We need the air actuator for a finger joint of a therapy glove. It lies on the back of the finger between two anchors. Pressure lengthens it and bends the finger, and vacuum pulls the finger straight.

The anchor faces are 18 mm apart with the finger straight. The longest reach is over a base knuckle bent 80°, where the axis between them becomes an arc of 53 mm. The axis runs 9 mm above the cloth, which the part must not rub. Each end is heat-welded on a plain polyethylene spigot, 7.5 in diameter and 4.5 long. It lies in an 8.1 mm hole in an end wall 1.5 thick, which splits across the hole, and must lock behind that wall against a 5 N pull. At a fingertip the hole is 9 mm and undivided, and the end must pass through it.

Working pressure is 1 bar, with relief at 1.3 bar and vacuum at -0.6 bar. Push at least 7 N at 1 bar before losses. Hundreds of strokes a day, against skin warmth and sweat. 130,000 a year, thirteen for each glove.

With the axis raised 1 mm, as below, the longest reach is 54 mm. That is three times the closed length, so the wall has to unfold, not stretch. Twelve folds at 1.5 mm pitch, 14 mm over the crests and 6.8 at the roots, hold about 96 mm of developed wall. With an axis 9 mm above the cloth, the cloth over a middle knuckle bent 90° would come within 7.3 mm of it, which leaves 0.5 mm beside a crest of 6.8 mm radius. At relief pressure the crest can grow by 9 %, or 0.6 mm, so it would rub there. I therefore ask the anchors' designer to move the holes up 1 mm, to an axis 10 mm above the cloth. That leaves 1.5 mm beside the crest, and 0.9 mm at relief pressure; with the finger straight, the crests are 3 mm clear. In the fingertip anchors three things must go up with the hole: the room behind it, whose roof clears the bead by only 0.1 mm, the sloping nose, whose wall clears the end plug's fork by as little, and the eye that holds this fork. The model below has the axis at 10 mm, which shapes only a bent bellows, and the anchors aren't in it. The effective area is about 79 mm², or 7.9 N at 1 bar.

The wall is 0.25 mm, thin enough for the folds to close to 18 mm. At relief pressure the crest carries 0.13 × 7 / 0.25 = 3.6 MPa. I choose an elastomer grade of the LDPE family, 88 Shore A and 40 MPa: it strains 9 % there and welds to polyethylene. Plain LDPE is about five times as stiff.

Blow moulding makes the hollow folds in one piece, but not at the closed pitch drawn here. Each fold has 64 mm³ of wall on 1.5 mm of length, or 43 mm² of section, and even a solid rod that fits within the 6.8 mm roots has only 36 mm². So the mould must be cut for the bellows drawn out to 48 mm, 4 mm a fold, and the part is then pressed shut to 18 mm and heat-set. A trial must show how well it stays shut. The necks are 8 mm outside, and blow pins calibrate their bore to 7.5 for the spigots. A 0.4 mm bead starts 1.6 mm from the shoulder, just behind the anchor's wall.

The part in FreeCAD (millimetres):

```python
"""Closed bellows."""

import FreeCAD as App
import Part
from FreeCAD import Vector

BELLOWS_D, BELLOWS_ROOT, FOLDS, CLOSED = 14, 6.8, 12, 18
BELLOWS_WALL, FOLD_R, ROOT_R = 0.25, 0.55, 0.18
NECK_D, NECK_L, BEAD, BEAD_AT, BEAD_L = 8, 4.5, 0.4, 1.6, 2.2


def turned(profile):
    """A body of revolution about y, from (radius, y) points."""
    points = [Vector(r, y, 0) for r, y in profile]
    face = Part.Face(Part.makePolygon(points + points[:1]))
    return face.revolve(Vector(0, 0, 0), Vector(0, 1, 0), 360)


def neck(wall, beyond):
    """From the shoulder along +y, with the bead that locks behind the anchor's end wall; with wall, its plain bore."""
    r = NECK_D / 2 - wall
    bead = [] if wall else [(r, BEAD_AT), (r + BEAD, BEAD_AT + 0.6), (r + BEAD, BEAD_AT + BEAD_L - 0.6), (r, BEAD_AT + BEAD_L)]
    return turned([(0, -0.7), (r, -0.7), *bead, (r, NECK_L + beyond), (0, NECK_L + beyond)])


def shoulders(shape):
    """The shape at both necks, with y pointing outward."""
    return [shape.rotated(Vector(0, 0, 0), Vector(1, 0, 0), 180), shape.translated(Vector(0, CLOSED, 0))]


def bellows_form(wall=0.0, beyond=0.0):
    """The outside of a bellows, or with wall the room in it."""
    step, root, crest, inner, outer = CLOSED / FOLDS, BELLOWS_ROOT / 2 + ROOT_R, BELLOWS_D / 2 - FOLD_R, ROOT_R + wall, FOLD_R - wall
    edges = []
    for k in range(FOLDS):
        y, middle = k * step, (k + 0.5) * step
        if k:
            edges.append(Part.Arc(Vector(root, y - inner, 0), Vector(root - inner, y, 0), Vector(root, y + inner, 0)).toShape())
        edges.append(Part.LineSegment(Vector(root, y + inner, 0), Vector(crest, middle - outer, 0)).toShape())
        edges.append(Part.Arc(Vector(crest, middle - outer, 0), Vector(crest + outer, middle, 0), Vector(crest, middle + outer, 0)).toShape())
        edges.append(Part.LineSegment(Vector(crest, middle + outer, 0), Vector(root, y + step - inner, 0)).toShape())
    edges += Part.makePolygon([Vector(root, CLOSED - inner, 0), Vector(0, CLOSED - inner, 0), Vector(0, inner, 0), Vector(root, inner, 0)]).Edges
    folds = Part.Face(Part.Wire(edges)).revolve(Vector(0, 0, 0), Vector(0, 1, 0), 360)
    return folds.multiFuse(shoulders(neck(wall, beyond)))


result = bellows_form().cut(bellows_form(BELLOWS_WALL, 1))
Part.show(result)
```
